Six of these stand inside the curved PC-ABS rear shell of a delivery robot and take the screws that hold it to an upright frame, so 1,200 are needed a year. Each sits 150 mm to one side of the shell's centreline, where the inner surface has a radius of 1,797 mm about a vertical axis and lies 19.7 mm from the frame's face; a 3.5 x 13 mm thread-forming screw comes through the frame's 3 mm sheet, square to it. Jolts of three times its weight on the 1.2 kg shell put about 6 N on each, and nothing may show outside.

A pressure-formed shell cannot have screw bosses moulded in, so they are added afterwards. ABS rod bonds to PC-ABS with solvent, which leaves no mark on the outside, and sawing and drilling it needs no mould.

The rod is 14 mm across. That gives a broad foot for the bond, about 150 mm² for some 6 N, and 5.6 mm of wall round the pilot hole. At 150 mm off centre the shell leans by asin(150/1,797) = 4.8°, so the foot is sawn to that angle; a square foot would touch on one edge only. Turned half round, the same piece fits the other side.

The length is 19.7 mm along the axis, so the tip meets the frame. A 2.8 mm pilot hole runs 12 mm deep at full width: the screw enters by 10 mm and does not reach the bottom.

The part in CadQuery (millimetres):

```python
"""Rear boss."""

import math
import cadquery as cq

HALF_LENGTH = 375
CROWN_R = 1800
WALL = 3
BONDED_BOSS_D = 14
PILOT_D = 2.8
PILOT_DEPTH = 12
REAR_FRAME_Y = 346
REAR_BOSSES = [(x, z) for x in (-150, 150) for z in (345, 490, 625)]


def crown_y(x, inset):
    return HALF_LENGTH - CROWN_R + math.sqrt((CROWN_R - inset) ** 2 - x ** 2)


def bonded_boss(length, x=0):
    """Sawn from rod and solvent-welded to a formed wall. z = 0 is its tip; x from the middle of a crowned end, its foot is mitred."""
    mitre = cq.Plane(
        origin=(0, 0, length),
        xDir=(0, 1, 0),
        normal=(x, 0, crown_y(x, WALL) - HALF_LENGTH + CROWN_R),
    )
    waste = cq.Workplane(mitre).rect(2 * BONDED_BOSS_D, 2 * BONDED_BOSS_D).extrude(BONDED_BOSS_D)
    pilot = (
        cq.Workplane("XZ")
        .polyline([(0, 0), (PILOT_D / 2, 0), (PILOT_D / 2, PILOT_DEPTH), (0, PILOT_DEPTH + 0.3 * PILOT_D)])
        .close()
        .revolve(360, (0, 0), (0, 1))
    )
    return cq.Workplane("XY").circle(BONDED_BOSS_D / 2).extrude(length + 2).cut(waste).cut(pilot)


REAR_X = REAR_BOSSES[-1][0]
REAR_BOSS = (round(crown_y(REAR_X, WALL) - REAR_FRAME_Y, 2), REAR_X)

result = bonded_boss(*REAR_BOSS)
```
